The track of a small mower is tightened by an M8 bolt that draws its idler wheel backwards. The bolt's head bears on the rear panel, which is only 1.2 mm thick. A part behind the panel has to take that force to the side wall.

Requirements:
- The bolt passes through, parallel to the side wall and 21 mm from its inner face.
- The side wall is 3 mm steel and meets the panel at a right angle.
- The panel is flat for 17.9 mm below the bolt's axis, then bends forward, under the part.
- The bolt pulls with up to 600 N.
- The part stays in the body for good and sees damp and some mud.
- Quantity: 1,000 a year, one for each side of the machine.

A flat plate, welded to the side wall by one edge, is enough. The bolt's 600 N acts 21 mm from the wall and bends the plate with 12.6 N m.

The plate is 34 mm high, which just fits the flat part of the panel. At 4 mm thick its root has a section modulus of 34 × 4² / 6 = 91 mm³, so the stress is 139 MPa. S235 carries that. A 3 mm plate would reach 247 MPa and yield.

The outline is a 33 × 34 mm rectangle with a 9 mm clearance hole, cut by laser with no bends. The straight edge takes the weld; the two free corners are rounded to 6 mm. It is coated together with the welded body.

The model, in CadQuery:

```python
"""Tension lug. The bolt's axis is z, the panel is at z = 0, the side wall at x = 21, and y runs along the lug's height."""

import cadquery as cq

CLEAR = {3: 3.4, 4: 4.5, 5: 5.5, 6: 6.6, 8: 9}  # clearance holes
TUG_SCREW, TUG_LUG = 21, 34  # its bolt, from the wall; height of the lug that the bolt bears on
LINK_T = 4

result = (
    cq.Workplane("XY")
    .moveTo(-12, -TUG_LUG / 2)
    .rect(TUG_SCREW + 12, TUG_LUG, centered=False)
    .extrude(LINK_T)
    .edges("|Z and <X")
    .fillet(6)
    .cut(cq.Workplane("XY").circle(CLEAR[8] / 2).extrude(LINK_T))
)
```
